- Separates a 480 V primary from the earthed 115 V secondary wound over it.
- The finished primary measures 74.6 × 124.6 mm outside, with 12.5 mm corners. It is 58.5 mm long, in the middle of a 74.5 mm coil tube. The secondary has the same length and place.
- The core's window is 75 mm long. In its 25 mm depth, the other layers leave 1.9 mm for this part and the clearance to the core.
- The surface path from one winding to the other must be at least 14 mm.
- The secondary is wound on it under tension, then the coil is dipped in varnish.
- Hot spots are allowed up to class H, 180 °C.
- 500 coils a year.

Thickness handles the voltage straight through the layer; length handles the path around its ends. A barrier that stopped with the windings would leave little more than its own thickness between them. This one runs the full 74.5 mm of the tube, 8 mm past each end of both windings. The surface path is therefore 8 + 8 = 16 mm, and the coil still enters the 75 mm window.

It is wound in place from class H insulating paper, so it follows the primary's rounded corners with no joint to line up. The build is 0.8 mm. Out of the 1.9 mm available, that leaves 1.1 mm between the finished coil and the core for bulging turns and varnish. The dip then bonds it to both windings.

The part in OpenSCAD (millimetres):

```openscad
// Coil barrier.

$fn = 96;

EI = 150;
STACK = 100;
LIMB = EI / 6;
BOBBIN_L = 74.5;
LAYERS = [1.5, 10.5, 0.8, 10, 0.8];  // from the bore outward: tube, primary, barrier, secondary, wrap
n = 2;
margin = 0;

// build-up from the bore to the outside of the first i layers
function build(i) = i == 0 ? 0 : build(i - 1) + LAYERS[i - 1];

module rectangle_rounded(x, y, r) {
    offset(r = r)
        square([x - 2 * r, y - 2 * r], center = true);
}

module outline(out) {
    rectangle_rounded(2 * (LIMB + out) + 0.6, STACK + 2 * out + 0.6, out + 0.5);
}

module ring() {
    translate([0, 0, margin])
        linear_extrude(height = BOBBIN_L - 2 * margin)
            difference() {
                outline(build(n + 1));
                outline(build(n));
            }
}

ring();
```
